- Front cover of two motor drives on a therapy machine: 500 a year.
- Datum: output axis z, drive mid-plane z = 0; the tail runs along x.
- It closes on a band at z = 8: a 62 mm radius drum joined to a tail 47.5 mm wide, centred on y = 37.75, ending at x = 174. The band's lip stands 2 mm up, 1.5 mm inside the edge.
- M3 threads at (0, 48), (−48, 0) and (34, −34), on a face at z = 20; a boss for a 2.9 mm tapping screw at (164, 37.75), z = 8.
- Inside: a sensor to z = 37.5 round the axis; gear case and motor to z = 20 in the tail.
- Outside: a 20 mm shaft passes out, and a lever sweeps at z = 44.
- Patients touch it; it is wiped with disinfectant.

A thin cover with deep screw wells, 500 times a year, suits injection moulding in ABS. Everything is shaped along z, so the tool simply opens and shuts.

The wall is 2.5 mm with 1.5° draft. The drum rises to z = 43, 1 mm under the lever and clear of the sensor; the tail stops at 25, just over the motor. Outer edges are rounded to 6 and 8 mm for the hand. Where tail meets drum, the corner has 1.5 mm radius on one face and 4 mm on the other, so the wall stays even and sinks less.

Three wells reach down to the gear case at z = 20 and one to the band's boss. Their 2.5 mm floors take the screws, so the case carries the cover and the heads lie below the surface.

A rebate 2.2 mm deep fits over the band's lip and lines up the joint. The 22 mm hole clears the shaft by 1 mm.

The part in CadQuery (millimetres):

```python
"""Front shell."""

import cadquery as cq

DRUM_R, DRUM_HALF, DRUM_EDGE = 62, 43, 6
TAIL_Y, TAIL_L, TAIL_HALF, TAIL_EDGE = (14, 61.5), 174, 25, 8
TAIL_MID, TAIL_R = sum(TAIL_Y) / 2, (TAIL_Y[1] - TAIL_Y[0]) / 2
BAND_HALF = 8
LIP_IN = 1.5
LIP_H = 2
SHELL_WALL = 2.5
DRAFT = 1.5
TAIL_ROOT = 1.5  # the radius in the corner between tail and drum
SHELL_SCREWS, TAIL_SCREW = [(0, 48), (-48, 0), (34, -34)], (164, TAIL_MID)
SHAFT_HOLE_D = 22
CASE_HALF = 20
CLEAR = {2: 2.4, 3: 3.4, 4: 4.5, 5: 5.5, 6: 6.6, 8: 9, 10: 11}


def drum_outline(inset=0):
    return cq.Workplane("XY", origin=(0, 0, BAND_HALF)).circle(DRUM_R - inset)


def tail_outline(inset=0):
    r = TAIL_R - inset
    return (
        cq.Workplane("XY", origin=(0, 0, BAND_HALF))
        .moveTo(-5, TAIL_MID - r)
        .lineTo(TAIL_L - TAIL_R, TAIL_MID - r)
        .threePointArc((TAIL_L - TAIL_R + r, TAIL_MID), (TAIL_L - TAIL_R, TAIL_MID + r))
        .lineTo(-5, TAIL_MID + r)
        .close()
    )


def shell_body(inset):
    """Drum and tail from the band's face up, smaller all round by inset."""
    tail = (
        tail_outline(inset)
        .extrude(TAIL_HALF - BAND_HALF - inset, taper=DRAFT)
        .faces(">Z")
        .edges("not <X")
        .fillet(TAIL_EDGE - inset)
    )
    body = (
        drum_outline(inset)
        .extrude(DRUM_HALF - BAND_HALF - inset, taper=DRAFT)
        .faces(">Z")
        .edges()
        .fillet(DRUM_EDGE - inset)
        .union(tail)
    )
    rim = max(body.faces("%CONE").vals(), key=lambda f: f.Area())
    corner = [
        e
        for e in rim.Edges()
        if e.positionAt(0.5).y > TAIL_Y[0] and BAND_HALF + 1 < e.positionAt(0.5).z < TAIL_HALF + 1
    ]
    return body.newObject(corner).fillet(TAIL_ROOT + inset)  # the wall stays even round the corner


SCREW_FLOOR = 2.5


def make_front_shell():
    shell = shell_body(0).cut(shell_body(SHELL_WALL))

    # rebate for the band's lip
    rebate = drum_outline(LIP_IN - 0.2).extrude(LIP_H + 0.2)
    rebate = rebate.union(tail_outline(LIP_IN - 0.2).extrude(LIP_H + 0.2))
    shell = shell.cut(rebate)

    for places, foot, top in (
        (SHELL_SCREWS, CASE_HALF, DRUM_HALF),
        ([TAIL_SCREW], BAND_HALF, TAIL_HALF),
    ):  # screw wells
        at_foot = cq.Workplane("XY", origin=(0, 0, foot)).pushPoints(places)
        at_floor = cq.Workplane("XY", origin=(0, 0, foot + SCREW_FLOOR)).pushPoints(places)
        shell = (
            shell.union(at_foot.eachpoint(cq.Solid.makeCone(4.4, 4.7, top - foot - 1.5)))
            .cut(at_foot.circle(CLEAR[3] / 2).extrude(SCREW_FLOOR))
            .cut(at_floor.eachpoint(cq.Solid.makeCone(3, 3.3, top - foot - SCREW_FLOOR)))
        )

    shaft_hole = (
        cq.Workplane("XY", origin=(0, 0, DRUM_HALF)).circle(SHAFT_HOLE_D / 2).extrude(-SHELL_WALL)
    )
    return shell.cut(shaft_hole)


result = make_front_shell()
```
